A pen-like wand turns freely in this block, which itself tilts 70° each way between the prongs of a yoke, 12.1 mm apart; the wand's axis lies 13 mm ahead of the tilt axis and square to it. The wand has 4 mm journals for two flanged bearings, 4 x 8 x 3 mm with 9.2 x 0.6 mm flanges, and leaves 11.5 mm between its shoulders, while the tilt pivots are 3 mm shoulder screws with M2 threads 4 mm long, whose shoulders end 5.75 mm on either side of the middle. Behind the tilt axis a screw head comes within 7.8 mm of it, a sensor mount needs two M2 threads in the underside, 6.3 mm ahead of that axis and 3.2 mm to each side, and the load is 10 N; 100 a year.

The screw head behind the block shapes its back. A square end, 11.5 mm high and 5.75 mm behind the tilt axis, would swing its corners on an 8.1 mm radius and strike the head at 7.8 mm. Rounded about the tilt axis to 5.75 mm, it clears the head by 2 mm at every angle.

Width and height are both 11.5 mm, to suit the tilt screws' shoulders and the wand's. One M2 thread runs right through for both tilt screws, which keeps them in line. The front is rounded about the wand.

The wand's bearings are bonded at the two ends of one through bore, with their flanges sunk flush, so their middles are 8.5 mm apart and steady the wand. The two threads for the sensor mount are 5 mm deep. Every block has them, so one piece serves with or without a sensor. It is milled from aluminium 6061-T6 bar to keep the hand's load light.

CAD program (CadQuery, mm):

```python
"""Gimbal block."""

import cadquery as cq

BAR = 11.5
FLANGE_T, GLUE_PLAY, LEAD_IN = 0.6, 0.03, 0.3
LINK_BEARING = (4, 8, 3, 9.2, FLANGE_T)
SEAT_D = LINK_BEARING[1] + GLUE_PLAY
RECESS_D = LINK_BEARING[3] + 0.2
LINK_SEAT = (SEAT_D, RECESS_D, FLANGE_T)
PITCH_PIVOT = (3, 4, 2, 4)
WAND_OFFSET = 13
SADDLE_THREAD = 5
SADDLE_SCREWS = [(-6.7, k * 3.2) for k in (-1, 1)]


def bearing_seat(x, y, low, high, seat=LINK_SEAT):
    """A through seat for two flanged bearings, with their flanges sunk flush."""
    d, recess, sunk = seat
    return (
        cq.Workplane("XZ", origin=(x, y, 0))
        .polyline([
            (0, low),
            (recess / 2, low),
            (recess / 2, low + sunk),
            (d / 2 + LEAD_IN, low + sunk),
            (d / 2, low + sunk + LEAD_IN),
            (d / 2, high - sunk - LEAD_IN),
            (d / 2 + LEAD_IN, high - sunk),
            (recess / 2, high - sunk),
            (recess / 2, high),
            (0, high),
        ])
        .close()
        .revolve(360, (0, 0, 0), (0, 1, 0))
    )


block = (
    cq.Workplane("XY")
    .moveTo(0, -BAR / 2)
    .lineTo(WAND_OFFSET, -BAR / 2)
    .threePointArc((WAND_OFFSET + BAR / 2, 0), (WAND_OFFSET, BAR / 2))
    .lineTo(0, BAR / 2)
    .close()
    .extrude(BAR / 2, both=True)
    .union(cq.Workplane("XZ").circle(BAR / 2).extrude(BAR / 2, both=True))
)
block = block.cut(bearing_seat(WAND_OFFSET, 0, -BAR / 2, BAR / 2))

# one thread for both pitch screws keeps them in line
block = block.cut(
    cq.Workplane("XZ").circle(PITCH_PIVOT[2] / 2).extrude(BAR / 2, both=True)
)
block = block.cut(
    cq.Workplane("XY", origin=(WAND_OFFSET, 0, -BAR / 2))
    .pushPoints(SADDLE_SCREWS)
    .circle(2 / 2)
    .extrude(SADDLE_THREAD)
)

result = block
```
